Light from a pipe inside a drive tray leaves through a small dot in the door, which needs a clear filling that cannot fall out or be pushed in. The door's face plate is 1 mm thick with a 2.0 mm hole. Behind it, on the same axis, a metal carrier has a round pocket, 3.4 across and 1.1 deep, whose floor has a 2.0 mm hole for the light. The part is dropped into the pocket by hand before the plate is bonded on, at any turn, and should end flush with the door's face; 200,000 a year.

Trapping the part between plate and carrier saves glue next to an optical face, so it is a stepped plug of clear polycarbonate. A rim of 3.2 × 1 lies in the pocket with 0.1 to spare all round and in depth. A dot of 1.8 fills the plate's hole and is 1 mm long, level with the face.

At this size the moulding gate is the problem: its stub would jam in a round pocket. The rim therefore has a flat, 1.1 from the axis and so 0.5 deep, and the gate sits there. A stub of up to 0.4, and no more than 1.1 wide, stays within the rim's circle, and the part still goes in at any turn. The gate is also clear of both end faces, which are polished in the mould. The mould parts at the shoulder.

The model, in CadQuery:

```python
"""Light window."""

import cadquery as cq

PLAY = 0.1
FIT = 2 * PLAY  # clearance across the face plate's hole
DOOR_T = 1
LIGHT_D = 2
LENS_RIM_D = 3.2
LENS_RIM_T = 1
LENS_FLAT = 1.1  # from the axis: a flat on the rim keeps the gate's vestige off the seat

rim = (
    cq.Workplane("XY")
    .circle(LENS_RIM_D / 2)
    .extrude(-LENS_RIM_T)
    .intersect(
        cq.Workplane("XY")
        .box(LENS_RIM_D, 2 * LENS_RIM_D, 4 * LENS_RIM_T)
        .translate((LENS_FLAT - LENS_RIM_D / 2, 0, 0))
    )
)
light = cq.Workplane("XY").circle((LIGHT_D - FIT) / 2).extrude(DOOR_T)

result = rim.union(light)
```
